This piece closes the greased gear case of a rover's arm drive and steadies the pinion. Datum: pivot axis; z = 0 on the case's rim, outward positive.

- Case outline: radius 42 about the pivot, cut at y = -32; a neck 56 wide up to y = 60; a 37.8 mm square on its corner at (0, 50).
- Pinion at (0, 50): teeth 27.5 mm across end at z = 0.5, a 15 mm hub at 6.5, the motor's shaft at 11. The hub runs in a 15 x 24 x 5 bearing; side load up to 340 N.
- The pivot's 30 mm flange turns through it; grease stays in.
- 5 mm dowels at (±23, 47) align it.
- M3 case threads at (±23, -27) and (±23, 55).
- A driver and 5.7 mm screw heads pass at (±22.5, 38.5).
- The arm sweeps past from z = 3.5; at the top of its swing its edge comes within 16 mm of the pinion's axis. A wall stands at z = 16.
- 20 a year.

The bearing must line up with the motor, so its seat and the dowel holes are milled in one set-up. The material is 6061, anodised black with the seat and the dowel holes masked: the coat would take 0.01 to 0.02 mm off a hole, and the dowels have only 0.02 mm of play.

A 3 mm plate follows the case's outline and stays 0.5 mm under the arm. Only at the pinion does it rise, into a dome 28 mm across and 13.5 mm high. That clears the outer wall by 2.5 mm and the shaft's end by 0.5 mm. The bearing sits from z = 1 to 6, behind a recess that clears the teeth. A 21 mm shoulder touches only its outer ring. At 340 N the seat sees 340 / (24 x 5) = 2.8 MPa.

The flange passes a 31 mm hole, with a 38 mm recess, 2 mm deep, for a felt ring that holds the grease. The lid's screws are countersunk, so that nothing stands in the arm's way. Two 6.4 mm holes let the other screws and their driver through.

The model, in CadQuery:

```python
"""Arm case lid. Its underside is z = 0. A dome holds the bearing of the pinion's hub, which the case's dowels bring into line with the motor,
so that the teeth do not overhang the motor's shaft. A felt closes round the pivot shaft's flange."""

import math
import cadquery as cq

CLEAR_M3 = 3.4
SINK_M3 = 6.8  # countersink for ISO 10642
LEAD_IN = 0.5
SEAT_GRIP = 0.012
DOWEL_PLAY = 0.02
PLATE_T = 3
DIP_HALF = 98
INNER_Y = 103
GAP_Y = INNER_Y + PLATE_T
PIVOT_X = 126
MOTOR_PCD = 28
SHAFT_L = 20
ARM_MODULE = 1.25
ARM_GEAR_TEETH = 60
ARM_PINION_TEETH = 20
MOTOR_Z = ARM_MODULE * (ARM_GEAR_TEETH + ARM_PINION_TEETH) / 2
PINION_BEARING, PINION_SHOULDER_D = (15, 24, 5, 17.9), 21  # 6802, open in the case's grease; the shoulder bears on its outer ring alone
ARM_CASE_R, ARM_CASE_TOP, ARM_CASE_BOTTOM, ARM_CASE_CORNER_R, ARM_CASE_INSIDE_R = 42, 60, -32, 5, 5.5
ARM_CASE_T = 9
RUNNING_GAP = 0.5
LOBE_R = 5
LOBE_WALL = 4
TOP_SCREW_AT, ARM_LID_SCREWS_AT = (22.5, 38.5), [(23, -27), (23, 55)]
ACCESS_D = 6.4
ARM_LID_T, DOME_WALL, DOME_BORE, PINION_RECESS = 3, 2, 17, 1
THIN_FELT_T = 2
PIVOT_FELT_D = 38
HOUSING_DOWEL = (5, 24)
HOUSING_DOWEL_AT = (23, 47)
SHAFT_FLANGE_D = 30
ARM_LID_Y = GAP_Y + ARM_CASE_T


def at_radius(edge, radius):
    """Tells whether an upright edge lies on a circle about the origin."""
    return abs(math.hypot(edge.Center().x, edge.Center().y) - radius) < 0.01


HANDS = (-1, 1)
TOP_SCREWS, ARM_LID_SCREWS, HOUSING_DOWELS = ([(way * x, z) for x, z in half for way in HANDS]
                                              for half in ([TOP_SCREW_AT], ARM_LID_SCREWS_AT, [HOUSING_DOWEL_AT]))
LOBE_SIDE = MOTOR_PCD / math.sqrt(2) + 2 * LOBE_R
PINION_SEAT_D, PINION_SHOULDER_Z = PINION_BEARING[1] - SEAT_GRIP, PINION_RECESS + PINION_BEARING[2]
DOME_D, DOME_ROOM_H = PINION_BEARING[1] + 2 * DOME_WALL, GAP_Y + SHAFT_L + RUNNING_GAP - ARM_LID_Y


def arm_case_outline(height):
    """The case's outline, which the lid follows, as a plate of the given height."""
    tower = (
        cq.Workplane("XY")
        .box(2 * (PIVOT_X - DIP_HALF), ARM_CASE_TOP, height, centered=(True, False, False))
        .edges("|Z").fillet(ARM_CASE_CORNER_R)
    )
    lobe = (
        cq.Workplane("XY")
        .box(LOBE_SIDE + 2 * LOBE_WALL, LOBE_SIDE + 2 * LOBE_WALL, height, centered=(True, True, False))
        .edges("|Z").fillet(LOBE_R + LOBE_WALL)
        .rotate((0, 0, 0), (0, 0, 1), 45)
        .translate((0, MOTOR_Z, 0))
    )
    below = (
        cq.Workplane("XY")
        .box(2 * ARM_CASE_R, ARM_CASE_R, height, centered=(True, False, False))
        .translate((0, ARM_CASE_BOTTOM - ARM_CASE_R, 0))
    )
    plate = cq.Workplane("XY").circle(ARM_CASE_R).extrude(height).union(tower).union(lobe).cut(below)

    def inside_corner(edge):
        at = edge.Center()
        neck = abs(at.y - ARM_CASE_TOP) < 0.01 and abs(at.x) < LOBE_SIDE / 2 + LOBE_WALL
        return neck or (at_radius(edge, ARM_CASE_R) and abs(at.y) > 1)

    return plate.edges("|Z").filter(inside_corner).fillet(ARM_CASE_INSIDE_R)


dome = (
    cq.Workplane("XY", origin=(0, MOTOR_Z, 0))
    .circle(DOME_D / 2)
    .extrude(DOME_ROOM_H + DOME_WALL)
    .faces(">Z").edges().chamfer(LEAD_IN)
)
dome_room = (
    cq.Workplane("XZ", origin=(0, MOTOR_Z, 0))
    .polyline([
        (0, 0),
        (LOBE_SIDE / 2, 0),
        (LOBE_SIDE / 2, PINION_RECESS),
        (PINION_SEAT_D / 2 + LEAD_IN, PINION_RECESS),
        (PINION_SEAT_D / 2, PINION_RECESS + LEAD_IN),
        (PINION_SEAT_D / 2, PINION_SHOULDER_Z),
        (PINION_SHOULDER_D / 2, PINION_SHOULDER_Z),
        (PINION_SHOULDER_D / 2, PINION_SHOULDER_Z + RUNNING_GAP),
        (DOME_BORE / 2, PINION_SHOULDER_Z + RUNNING_GAP),
        (DOME_BORE / 2, DOME_ROOM_H),
        (0, DOME_ROOM_H),
    ])
    .close()
    .revolve(360, (0, 0), (0, 1))
)

underside = cq.Workplane(cq.Plane(origin=(0, 0, 0), xDir=(-1, 0, 0), normal=(0, 0, -1)))
top = cq.Workplane("XY", origin=(0, 0, ARM_LID_T))

lid = (
    arm_case_outline(ARM_LID_T)
    .union(dome)
    .cut(dome_room)
    .cut(cq.Workplane("XY").circle(SHAFT_FLANGE_D / 2 + RUNNING_GAP).extrude(ARM_LID_T))
    .cut(cq.Workplane("XY").circle(PIVOT_FELT_D / 2).extrude(THIN_FELT_T))
    .copyWorkplane(underside)
    .pushPoints(HOUSING_DOWELS)
    .cskHole(HOUSING_DOWEL[0] + DOWEL_PLAY, HOUSING_DOWEL[0] + 2 * LEAD_IN, 90)
    .copyWorkplane(top)
    .pushPoints(TOP_SCREWS)
    .hole(ACCESS_D)
    .copyWorkplane(top)
    .pushPoints(ARM_LID_SCREWS)
    .cskHole(CLEAR_M3, SINK_M3, 90)
)

result = lid
```
